Needed: 600 a year of the screw that clamps a closed centrifuge rotor to its spindle. Heights are from the spindle's upper end, with the rotor seated.

- Spindle: left-hand 1/4-20 UNC hole, 10 mm deep.
- Guide: a hollow stud, 6.5 mm bore from +12.65 to +37.5 mm, widening to 8.5 mm below that.
- Washers on the guide, 18.6 mm outside and at least 6.6 mm inside, take the clamp force at +42.3 mm.
- Hand knob on top: 9.5 mm bore, 12 mm long.
- While the rotor is lowered, the screw must stay up, clear of the spindle, by itself.
- It must stay captive on a ring 8.1 mm across and 0.65 mm thick, and carry the loaded rotor, 75 N, if lifted by the knob.
- Clamp force: 2 kN normally; a strong hand may reach 10 N m.
- Steam at 121 °C, ethanol.

A strong hand sizes this screw. At 10 N m it pulls about 10,000 / (0.2 × 6.35) = 7.9 kN. In the 4.7 mm undercut above the thread, 17.3 mm², that is 454 MPa before torsion. Soft stainless would yield, so it is turned from 17-4PH and aged.

The shank is 49 mm long and 6.35 mm thick. It enters the spindle by 6.7 mm, with 6.5 mm of thread. A collar 13 mm across and 1.5 mm thick presses on the washers, and the knurled head above it, 9.54 mm, holds the knob.

The captive ring sits in a 5.6 mm groove, 39.3 mm below the collar. It meets the guide's step after 9 mm of rise, with the tip 2.3 mm clear of the spindle. Halfway down, a groove 4.8 mm across holds a 1 mm O-ring. Its friction in the bore keeps the raised screw up, and it never leaves the bore.

The model, in FreeCAD:

```python
"""Spindle stud; z = 0 is the underside of its collar, which lies 42.3 mm above the spindle's upper end when clamped."""

import FreeCAD as App
import Part
from FreeCAD import Vector

BREAK = 0.2
TIP_CHAMFER = 0.8
CORE_D = 9.5
CORE_TOP = 13.5
COLLAR_D = 13
COLLAR_T = 1.5
CORE_PRESS = 0.04
SPINDLE_THREAD = 6.35
SPINDLE_THREAD_L = 6.5
SHANK_L = 49
UNDERCUT_D = 4.7
UNDERCUT_W = 2
KEEPER_Z = -39.3
KEEPER_D = 5.6
KEEPER_GROOVE_W = 0.75
SEAL_Z = -21
SEAL_GROOVE_D = 4.8
SEAL_GROOVE_W = 1.4
UNDERCUT_Z = SPINDLE_THREAD_L - SHANK_L

shank = Part.makeCylinder(SPINDLE_THREAD / 2, SHANK_L, Vector(0, 0, -SHANK_L))
shank = shank.makeChamfer(TIP_CHAMFER, [e for e in shank.Edges if e.BoundBox.ZMax < -SHANK_L + 0.01])
collar = Part.makeCylinder(COLLAR_D / 2, COLLAR_T)
core = Part.makeCylinder((CORE_D + CORE_PRESS) / 2, CORE_TOP)  # knurled
core = core.makeChamfer(BREAK, [e for e in core.Edges if e.BoundBox.ZMin > CORE_TOP - 0.01])
stud = shank.multiFuse([collar, core]).removeSplitter()

for d, z, width in (
    (UNDERCUT_D, UNDERCUT_Z, UNDERCUT_W),
    (KEEPER_D, KEEPER_Z, KEEPER_GROOVE_W),
    (SEAL_GROOVE_D, SEAL_Z, SEAL_GROOVE_W),
):
    base = Vector(0, 0, z)
    groove = Part.makeCylinder(SPINDLE_THREAD, width, base).cut(Part.makeCylinder(d / 2, width, base))
    stud = stud.cut(groove)

result = stud
Part.show(result)
```
